The operator's box on a die casting machine is a folded steel tray, open at the rear. This part closes it and carries it. The datum is the centre of the tray, seen from the operator's side, x to the right and y up.
- Inside of the tray: 281 x 1,086 mm, with sides of 2 mm sheet.
- Four M12 screws through round spacers, 36 mm in diameter, hold the box to the machine, at x = -17.5 and 82.5, y = -250 and 280.
- Four upright terminal strips sit inside, at x = -39.5, 10.5, 60.5 and 110.5. Each has two M4 screws, at y = -92 and 112.
- The box weighs up to 40 kg with its wiring and a fixed panel, and the machine shakes it.
- An earth stud is welded on.
- 60 a year.

All the box's weight passes through this sheet, and the terminals need threads in it. Both speak for something thicker than the tray.

I take 3 mm DC01, cut by laser. An M4 thread then has a little over four turns, where 2 mm would give fewer than three, so no rivet nuts are needed. Each M12 screw carries only about 100 N of weight, and the 36 mm spacers spread the clamping.

The outline is 280 x 1,085 mm, with 2 mm corners. The tray's sides meet square there, so the weld has to fill a small gap at each corner. At the tray's full 281 x 1,086 mm the sheet would have no play at all, and a tray that is folded 0.5 mm too narrow wouldn't take it, so I leave 0.5 mm on each side. The sheet lies between the tray's sides and is welded round the edge, which makes the box stiff and closes it against spray. After that both are powder coated as one, with the earth stud and the eight M4 threads masked: the coat would insulate the stud and clog the threads.

The M12 holes are 13.5 mm, which allows for the tolerance of four drilled places on the machine.

CAD program (CadQuery, mm):

```python
"""Desk back."""

import cadquery as cq


def grid(us, vs):
    return [(u, v) for u in us for v in vs]


def moved(places, to):
    return [(u + to[0], v + to[1]) for u, v in places]


SHEET = 2
BACK_PLAY = 0.5  # on each side, between the tray's sides; the weld closes it
CLEAR = {4: 4.5, 5: 5.5, 6: 6.6, 8: 9, 10: 11, 12: 13.5, 16: 17.5, 20: 22, 24: 26}  # ISO 273
DESK, DESK_AT = (285, 1090, 164), (177.5, -712, 1040)  # width, height, depth; middle of its face
DESK_SCREWS = grid((160, 260), (790, 1320))
BUTTON_PLATE_AT = (213, 1050)
BUTTONS = [(50 * (column - 1.5), 266 - 57 * row) for row in range(11) for column in range(4)]
STRIP_SCREWS = grid((-102, 102), (0,))
DESK_STRIPS = [(BUTTON_PLATE_AT[0] + u, BUTTON_PLATE_AT[1]) for u, _ in BUTTONS[:4]]

back = (
    cq.Workplane("XY")
    .box(DESK[0] - 2 * (SHEET + BACK_PLAY), DESK[1] - 2 * (SHEET + BACK_PLAY), 3, centered=(True, True, False))
    .edges("|Z")
    .fillet(2)
    .faces(">Z")
    .workplane(origin=(0, 0, 0))
    .pushPoints(moved(DESK_SCREWS, (-DESK_AT[0], -DESK_AT[2])))
    .hole(CLEAR[12])
    .faces(">Z")
    .workplane(origin=(0, 0, 0))
    .pushPoints([(x - DESK_AT[0], z + u - DESK_AT[2]) for x, z in DESK_STRIPS for u, _ in STRIP_SCREWS])
    .hole(4)
)

result = back
```
